Please hold a worm's bearing pair in its aluminium housing. The two angular-contact bearings, 10 × 26 × 8 each, stand against a shoulder; the rear one ends 7 mm below the housing's back face. Their widths vary by a tenth or so, and they still have to be clamped without play.

The bore is 26 mm and may be opened to 28 mm behind the bearings. A plate covers the back face, so nothing may stand proud. On the worm's shaft a hexagon nut, 13 mm across flats and 4 mm thick, turns right behind the bearings, and the shaft goes on into a pocket in the plate.

The worm pushes along its axis with 740 N in steady work and 2.0 kN at peak, both ways. Oil bath. Each arm has two, so 1,600 a year.

A fixed cover would need a shim for each pair of bearings. A threaded ring finds its own place, so I use M28 × 1 and let it clamp whatever widths arrive.

The ring is 6.5 mm long and ends about 0.5 mm below the back face. Its nose, 1.5 mm long and 25.5 mm across, presses on the outer ring only. The bore is 20 mm: the shaft's nut measures 15 mm over its corners and turns inside with 2.5 mm to spare.

The clamp must be stronger than the worm's push, or the pair lifts off its shoulder at peak. I tighten the ring to 13 N m, which gives about 3 kN at a friction of 0.15. Five millimetres of thread carry that and, at worst, the whole 2.0 kN on top. Counting 60% of the cylinder, that is 5,000 / (π × 27 × 5 × 0.6) = 20 MPa of shear, low enough for cast aluminium. Medium threadlocker, on threads cleaned of oil, keeps the ring from working loose as the push reverses. Two slots, 4 wide and 1.5 deep, take the spanner.

Plain S235 is strong enough; it is turned, slotted and blackened, and lives in oil.

The model, in OpenSCAD:

```openscad
/*
Bearing keeper. M28 x 1; it clamps the outer rings of a worm's paired bearings against their shoulder, whatever their widths.

z = 0 is the nose's face on the rear bearing, 7 mm below the housing's back face; +z points out of the housing.
*/

$fn = 96;
eps = 0.01;

EDGE = 0.3;
BEARING_7000 = [10, 26, 8];
NECK = 48;
KEEPER = [20, 6.5];
KEEPER_THREAD = [28, 1, 5];
THREAD_EDGE = 0.6;

NUT_SLOT = [4, 1.5];


module bearing_keeper_profile() {
    bore = KEEPER[0];
    length = KEEPER[1];
    d = KEEPER_THREAD[0];
    threaded = KEEPER_THREAD[2];
    nose = BEARING_7000[1] / 2 - 0.25;

    polygon([
        [bore / 2, EDGE],
        [bore / 2 + EDGE, 0],
        [nose, 0],
        [nose, length - threaded],
        [d / 2 - THREAD_EDGE, length - threaded],
        [d / 2, length - threaded + THREAD_EDGE],
        [d / 2, length - THREAD_EDGE],
        [d / 2 - THREAD_EDGE, length],
        [bore / 2 + EDGE, length],
        [bore / 2, length - EDGE]
    ]);
}


module keeper() {
    difference() {
        rotate_extrude() bearing_keeper_profile();
        translate([-NECK / 2, -NUT_SLOT[0] / 2, KEEPER[1] - NUT_SLOT[1]])
            cube([NECK, NUT_SLOT[0], NUT_SLOT[1] + eps]);
    }
}

keeper();
```
